- Drives the ball screw gear of a pallet lift; 400 a year.
- Mating gear: module 2, 55 teeth, 20 degree pressure angle, 96 mm between centres. Its teeth lie 15 to 31 mm from the shaft's shoulder plane.
- Shaft: 20 mm, 31 long from that shoulder, with a 6 x 6 x 25 key sunk 3.5 deep and an M6 thread in its end.
- Torque: 18.5 N m at the lift's full force, and 51 N m if the motor's brake grabs.
- Speed: 161 rpm, for a few seconds at each lift.
- Greased every 500 hours. A failure would drop the load, so the teeth must not wear out or strip.

Centres of 96 mm and a 55-tooth partner leave 2 x 96 / 2 - 55 = 41 teeth. The two counts share no factor, but that doesn't spread the wear here: a lift takes 3 s, or 8 turns, and the way down runs them back. Each tooth so meets the same 8 or so of the partner's 55 again and again, though all the pinion's teeth work about equally often.

The brake sets the load: 51 N m at the 41 mm pitch radius is 1.25 kN. Over the 16 mm of shared face that bends a tooth at about 100 MPa, which hardened C45 takes well. The face is 18 mm wide and overlaps its partner by 1 at each side, so small errors in height cost no contact.

A 36 mm hub, 14 long, brings the teeth level with the mating gear and leaves 5 mm of wall over the keyway. The bore is 1 mm longer than the shaft, so an end screw and washer clamp the gear against the shoulder. The teeth are hobbed, then hardened.

The part in CadQuery (millimetres):

```python
"""Lift pinion."""

import math
import cadquery as cq

LEAD_IN = 0.5
LIFT_PINION = dict(module=2, teeth=41, face=18, bore=20, hub=(36, 14), key=(6, 6, 25, 3.5))
BACKLASH = 0.05  # of the module


def polar(radius, degrees):
    return radius * math.cos(math.radians(degrees)), radius * math.sin(math.radians(degrees))


def turned(*profile):
    """A body of revolution about z from (radius, z) corners."""
    return cq.Workplane("XZ").polyline(profile).close().revolve(360, (0, 0, 0), (0, 1, 0))


def gear_outline(workplane, module, teeth, phase=0):
    """Involute teeth of 20 degrees; with no phase one tooth points along x."""
    pitch = module * teeth / 2
    base, root, tip = pitch * math.cos(math.radians(20)), pitch - 1.25 * module, pitch + module
    involute = lambda r: math.tan(math.acos(min(base / r, 1))) - math.acos(min(base / r, 1))
    half = lambda r: math.degrees((math.pi / 2 - BACKLASH) / teeth + involute(pitch) - involute(r))
    foot = max(base, root)
    arcs = [(foot, (foot + pitch) / 2, pitch), (pitch, (pitch + tip) / 2, tip)] if base > root else [(foot, pitch, tip)]
    outline = workplane.moveTo(*polar(root, 360 * phase / teeth - half(foot)))
    for k in range(teeth):
        mid = 360 * (k + phase) / teeth
        flank = lambda r, side: polar(r, mid + side * half(r))
        if base > root:
            outline = outline.lineTo(*flank(foot, -1))
        for _, middle, outer in arcs:
            outline = outline.threePointArc(flank(middle, -1), flank(outer, -1))
        outline = outline.threePointArc(polar(tip, mid), flank(tip, 1))
        for inner, middle, _ in reversed(arcs):
            outline = outline.threePointArc(flank(middle, 1), flank(inner, 1))
        if base > root:
            outline = outline.lineTo(*polar(root, mid + half(foot)))
        outline = outline.threePointArc(
            polar(root, mid + 180 / teeth), polar(root, mid + 360 / teeth - half(foot))
        )
    return outline.close()


def gear_length(gear):
    return gear["hub"][1] + gear["face"]


def keyway_top(gear):
    """From a gear's axis to the roof of its keyway."""
    return gear["bore"] / 2 + gear["key"][1] - gear["key"][3] + 0.3


gear = LIFT_PINION

bore, (hub_d, hub_l) = gear["bore"] / 2, gear["hub"]
wheel = (
    gear_outline(cq.Workplane("XY").workplane(offset=hub_l), gear["module"], gear["teeth"])
    .moveTo(0, 0)
    .circle(bore)
    .extrude(gear["face"])
)
hub = turned((bore, LEAD_IN), (bore + LEAD_IN, 0), (hub_d / 2 - 1, 0), (hub_d / 2, 1), (hub_d / 2, hub_l), (bore, hub_l))
keyway = cq.Workplane("XY").box(
    keyway_top(gear), gear["key"][0], gear_length(gear), centered=(False, True, False)
)

result = wheel.union(hub).cut(keyway)
```
